Design the hollow motor shaft of a robot joint actuator. It drives a strain wave gear at up to 3,500 rpm with 1.5 N m at peak, round a 15 mm tube that turns separately.

Datum: the wave generator's rear mounting face, z = 0, rearwards positive.

- Wave generator: six M2.5 screws on a 20.5 mm circle; it pilots on 25 mm.
- Front bearing: 25 mm bore, z = 11.1 to 15.1. It locates the shaft against 150 N of gear thrust. A hard seal sleeve is pressed on ahead of it.
- Magnet rotor: 24 mm bore, 14 mm long, front at z = 16.5, bonded.
- Rear bearing: 20 mm bore, front at z = 31.5, spring-pressed forwards.
- Brake disc: 20 mm bore with two flats 19 mm apart, z = 38.9 to 41.9, holding 0.9 N m.
- Encoder hub: 20 mm bore, stopping on the shaft's end at z = 47. Its magnets read angle, so stray field is unwelcome.
- 500 a year.

The inner tube sets the bore: 16 mm leaves 0.5 mm all round. Strength does not decide, since 1.5 N m in the thinnest journal gives about 2 MPa of shear.

303 stainless cuts freely and is nearly non-magnetic, so it leads little of the rotor's field to the encoder. It cannot be hardened for a seal, but the separate sleeve takes that duty.

Diameters step down from a 27 mm collar, so each part slides on from its own end. The collar, 1.4 mm long, stops the front bearing on one side and the rotor on the other. Behind it come a 23.94 mm bonded seat and a 20 mm journal, whose shoulder takes the spring-pressed bearing.

Both journals are ground in one holding for true running, with small run-out grooves at the shoulders. Two milled flats from z = 37.5 drive the brake disc. The front face has six M2.5 threads, 7 mm deep.

The part in CadQuery (millimetres):

```python
"""Rotor shaft."""

import math
import cadquery as cq

BOND = 0.06
LEAD = 0.5
BREAK = 0.3
JOURNAL_FIT = 0.01
PITCH = {2: 0.4, 2.5: 0.45, 3: 0.5, 5: 0.8, 6: 1}
RELIEF, RELIEF_DEPTH = 1, 0.2  # run-out for the grinding wheel at a shoulder


def polar(radius, angle):
    return radius * math.cos(math.radians(angle)), radius * math.sin(math.radians(angle))


def circle_of(diameter, count, start=0, step=None):
    return [polar(diameter / 2, start + k * (step or 360 / count)) for k in range(count)]


FRONT_BEARING = (25, 32, 4)
REAR_BEARING = (20, 27, 4)
SHAFT_SEAL = (28, 35, 4)
PLATE = 19
BAND = 8
CUP_AT = 47.5
TEETH_FROM = 25.5
SPLINE_AT = CUP_AT + TEETH_FROM
SPLINE = 7.5
CAM_AT = 63.5
CAM_HUB = 8
CAM_WEB = 4
CAM_SCREWS, CAM_THREAD = circle_of(20.5, 6), 7
HOUSING_AT = PLATE + BAND
GEAR_SLEEVE = 52
CARRIER_AT = HOUSING_AT + GEAR_SLEEVE
CARRIER_RIM = 9
CARRIER_SPIGOT = 3
CLIP_GROOVE = 1.3
SPLINE_SEAT = SPLINE_AT + SPLINE - CARRIER_AT
CLIP_AT = SPLINE_SEAT + SHAFT_SEAL[2] + 0.8
FRONT_SEAT = CLIP_AT + CLIP_GROOVE
BARREL_AT = CARRIER_AT + CARRIER_RIM
SHELL_AT = BARREL_AT + CARRIER_SPIGOT
SHELL_LIP = 1
STACK = 14
STATOR_AT = SHELL_AT + SHELL_LIP
SHAFT_AT, SHAFT, SHAFT_BORE, SHAFT_COLLAR_D, ROTOR_BORE, SHAFT_FLATS, FLATS_FROM = CAM_AT + CAM_HUB + CAM_WEB, 47, 16, 27, 24, 19, 37.5
COLLAR_FROM, COLLAR_TO = CARRIER_AT + FRONT_SEAT + FRONT_BEARING[2] - SHAFT_AT, STATOR_AT - SHAFT_AT
REAR_JOURNAL = COLLAR_TO + STACK + 1
FRONT_JOURNAL_D, REAR_JOURNAL_D = FRONT_BEARING[0] + JOURNAL_FIT, REAR_BEARING[0] + JOURNAL_FIT


def blind_holes(spots, diameter, depth):
    return cq.Workplane("XY").pushPoints(spots).circle(diameter / 2).extrude(depth)


def tapped_holes(body, spots, size, depth):
    body = body.cut(blind_holes(spots, size, depth))
    return body.cut(blind_holes(spots, size - PITCH[size], depth + 2 * PITCH[size]))


shaft = (
    cq.Workplane("XY")
    .circle(FRONT_JOURNAL_D / 2).extrude(COLLAR_FROM)
    .faces("<Z").edges().chamfer(LEAD)
    .faces(">Z").workplane().circle(SHAFT_COLLAR_D / 2).extrude(COLLAR_TO - COLLAR_FROM)
    .faces(">Z").workplane().circle((ROTOR_BORE - BOND) / 2).extrude(REAR_JOURNAL - COLLAR_TO)
    .faces(">Z").edges().chamfer(0.9)
    .faces(">Z").workplane().circle(REAR_JOURNAL_D / 2).extrude(SHAFT - REAR_JOURNAL)
    .faces(">Z").edges().chamfer(LEAD)
    .faces(">Z").workplane().hole(SHAFT_BORE)
    .edges(cq.selectors.RadiusNthSelector(0)).chamfer(BREAK)
)

for journal, start in ((FRONT_JOURNAL_D, COLLAR_FROM - RELIEF), (REAR_JOURNAL_D, REAR_JOURNAL)):
    shaft = shaft.cut(
        cq.Workplane("XY").workplane(offset=start)
        .circle((journal + 1) / 2).circle(journal / 2 - RELIEF_DEPTH).extrude(RELIEF)
    )

# two flats drive the brake disc
shaft = shaft.cut(
    cq.Workplane("XY").workplane(offset=FLATS_FROM)
    .rarray(1, SHAFT_FLATS + 4, 1, 2).rect(SHAFT_FLATS, 4).extrude(SHAFT - FLATS_FROM)
)
shaft = tapped_holes(shaft, CAM_SCREWS, 2.5, CAM_THREAD)

result = shaft
```
